- Task: carry a track wheel on a gearmotor's shaft and pass on 0.5 N m at stall, either way.
- Datum: the shaft axis and the outer face of a plain bearing's flange, which is also the hub's end stop.
- Shaft: 3.98 mm, reaching 13.5 mm beyond the datum, with a flat 1.5 mm from its axis all the way.
- Wheel: inner face 7.1 mm from the datum, 8 mm thick, bore 7.99 mm, with two 4.2 mm holes 16 mm apart for M4 x 14 screws from outside. It must run true, as its teeth mesh with the track.
- Side load from the track: 26 N at the wheel's middle.
- Track lugs sweep past at 21 mm radius. Nearer in, two fixed M4 screw heads, 7 mm across and 16 mm from the axis, reach 4 mm beyond the datum, so the hub must stay within 12.5 mm radius there.
- The wheel must come off with hand tools. Yearly need: 4,000.

Bore and wheel seat must be concentric, so both are turned in one chucking, from 6061-T6 bar. The bore is 4 mm H7. A 7.95 mm pilot, 2 mm high, centres the wheel, so the M4 screws only clamp and drive. They carry 0.5 / (2 x 0.008) = 31 N each.

The disc is 7 mm thick, which fills the space to the wheel with 0.1 mm to spare. It gives the 14 mm screws 6 mm of thread. At 22 mm across it leaves 1 mm outside those threads, clears the fixed screw heads by 1.5 mm and stays far inside the lugs' sweep.

An M3 grub screw presses on the shaft's flat. Stall torque over its 1 mm tip radius is 500 N, and the disc gives it over 7 mm of thread. It enters at 45 degrees to the wheel screws, which leaves 2 mm of metal between the holes. Two plain 4.2 mm holes complete the 16 mm circle.

CAD program (build123d, mm):

```python
"""Drive hub."""

from build123d import *

GRID = 8
GRID_HOLE = 4.2
M4 = 4
M3 = 3
BEARING_D = 8
LEAD_IN = 0.3
HUB_D, HUB_T, HUB_BORE = 22, 7, 4
PILOT_D, PILOT_H = BEARING_D - 0.05, 2
GRUB_ANGLE = 45
BOTTOM = (Align.CENTER, Align.CENTER, Align.MIN)


def round_edges(part, diameter):
    return part.edges().filter_by(GeomType.CIRCLE).filter_by(lambda e: abs(e.radius - diameter / 2) < 0.001 and e.is_closed)


with BuildPart() as hub:
    Cylinder(HUB_D / 2, HUB_T, align=BOTTOM)
    Cylinder(PILOT_D / 2, HUB_T + PILOT_H, align=BOTTOM)
    Hole(HUB_BORE / 2)
    chamfer(round_edges(hub, HUB_D) + round_edges(hub, HUB_BORE) + round_edges(hub, PILOT_D).sort_by(Axis.Z)[-1:], LEAD_IN)
    with Locations((-GRID, 0), (GRID, 0)):
        Hole(M4 / 2)
    with Locations((0, -GRID), (0, GRID)):
        Hole(GRID_HOLE / 2)
    with Locations(Pos(0, 0, HUB_T / 2) * Rot(0, 0, GRUB_ANGLE) * Rot(0, 90, 0)):
        Cylinder(M3 / 2, HUB_D, align=BOTTOM, mode=Mode.SUBTRACT)

result = hub.part
```
